- Half of a soft saddle that holds the forefoot down on a brace's foot plate. Two identical halves face each other across the foot; 300 a year.
- Datum: the forefoot's midline, at floor height. The plate's edge is 48 mm out. Under it is a recess 16 deep, 74 long and 1.6 high, starting 2 above the floor, for the strap's end.
- The foot's top is about 41 high here, and its side rounds over at about 29 mm radius.
- On one half a 4 mm rivet, 16 from the midline, holds a ring for 25 mm webbing. On the other half the webbing is sewn on; it runs through the ring and back on itself.
- The joint at the base of the big toe lies at the side, midway along the strap, and must not be pressed.
- Pull: about 100 N, by hand. Sweat and daily wiping.

A strap that wraps bare skin and is wiped daily should be soft and closed on its surface, so I use synthetic leather, 1.5 mm thick. It fits the 1.6 mm recess with room for glue. At the recess's mouth it bends up round the plate's lower edge with an inner radius of 1.5. That edge is still square and cuts about 0.5 into the bend, so I've asked the foot plate's designer to round it by 1.5 along the recess before the plate is made. The strap is then 0.1 clear of it. The leather is cut flat and shaped over a form to a middle radius of 30.

The strap is 72 long at the plate. An opening 28 wide splits it into two legs of 22, from about 32 above the floor down to the tucked end, which leaves the toe joint free. On top the legs join in a saddle that narrows to 46 at the midline, still wide enough to spread the pull of 25 mm webbing.

Each leg tucks about 14 flat under the plate. The webbing turns back through the ring, so a hand's 100 N pulls on a half with up to 200 N. Two legs give some 600 mm² of glue, so that means 0.33 MPa, which a contact adhesive bears in shear. A 4.2 hole takes the ring's rivet. Both halves have it, so there is only one part to stock.

CAD program (FreeCAD, mm):

```python
"""Forefoot strap. One half: two legs that tuck under the foot plate and meet in a saddle.
Origin on the forefoot's midline at floor height, midway along the strap. x points out to the plate's edge, y up, z along the foot."""

import FreeCAD as App
import Part
from FreeCAD import Vector
from math import cos, radians, sin

OUTER, INNER = -1, 1
SIDES = (OUTER, INNER)
OUTSOLE_T = 2
FORE_HALF = 48
FORE_W, FORE_LEG, FORE_TOP_W, FORE_R, FORE_Z, FORE_TUCK = 72, 22, 46, 30, 12, 15
FORE_RIVET_Y = 16
STRAP_T = 1.5
RIVET_HOLE = 4.2
LAYER = STRAP_T + 0.1
Y = Vector(0, 1, 0)


def polar(radius, angle, centre=(0, 0)):
    return centre[0] + radius * cos(radians(angle)), centre[1] + radius * sin(radians(angle))


def belt(shift):
    """Straights and arcs along the strap's middle, from the tuck to the top, moved to the right by shift."""
    tuck_r, fore_r = TUCK_R + shift, FORE_R + shift
    a = Vector(FORE_HALF - FORE_TUCK, TUCK_WHEEL[1] - tuck_r, 0)
    b, c, d = (Vector(*polar(tuck_r, angle, TUCK_WHEEL), 0) for angle in (-90, -45, 0))
    e, f, g = (Vector(*polar(fore_r, angle, FORE_WHEEL), 0) for angle in (0, 45, 90))
    h = Vector(1, FORE_WHEEL[1] + fore_r, 0)
    edges = [
        Part.LineSegment(a, b).toShape(),
        Part.Arc(b, c, d).toShape(),
        Part.LineSegment(d, e).toShape(),
        Part.Arc(e, f, g).toShape(),
        Part.LineSegment(g, h).toShape(),
    ]
    return edges, a, h


def band(thickness):
    """The edge view of a strip whose middle follows the path."""
    right, right_start, right_end = belt(thickness / 2)
    left, left_start, left_end = belt(-thickness / 2)
    top = Part.LineSegment(right_end, left_end).toShape()
    tuck = Part.LineSegment(left_start, right_start).toShape()
    return Part.Face(Part.Wire([*right, top, *reversed(left), tuck]))


def across(points, start, end):
    """Extrudes a side view (x, z) from y = start to y = end."""
    corners = [Vector(x, start, z) for x, z in points]
    return Part.Face(Part.makePolygon([*corners, corners[0]])).extrude(Y * (end - start))


FORE_SIDE = FORE_HALF + LAYER - STRAP_T / 2
FORE_WHEEL = (FORE_SIDE - FORE_R, FORE_Z)
TUCK_R = 1.5 * STRAP_T
TUCK_WHEEL = (FORE_SIDE - TUCK_R, OUTSOLE_T + 2 * STRAP_T)
FORE_TOP = FORE_Z + FORE_R + STRAP_T / 2

profile = band(STRAP_T)
profile.translate(Vector(0, 0, -FORE_W / 2))
strap = profile.extrude(Vector(0, 0, FORE_W))

# the gap between the legs
gap_w = FORE_W - 2 * FORE_LEG
gap = Part.makeBox(60, 80, gap_w, Vector(0, -40, -gap_w / 2))
gap = gap.makeFillet(8, [e for e in gap.Edges if abs(e.Length - 80) < 1e-6])
gap.Placement = App.Placement(Vector(*polar(FORE_R, 42, FORE_WHEEL), 0), App.Rotation(Vector(0, 0, 1), -55))
strap = strap.cut(gap)

for way in SIDES:
    strap = strap.cut(across([(0, way * FORE_TOP_W / 2), (36, way * FORE_W / 2), (36, way * FORE_W), (0, way * FORE_W)], 20, 50))
strap = strap.cut(Part.makeCylinder(RIVET_HOLE / 2, 4, Vector(FORE_RIVET_Y, FORE_TOP + 1, 0), -Y))

result = strap.removeSplitter()
Part.show(result)
```
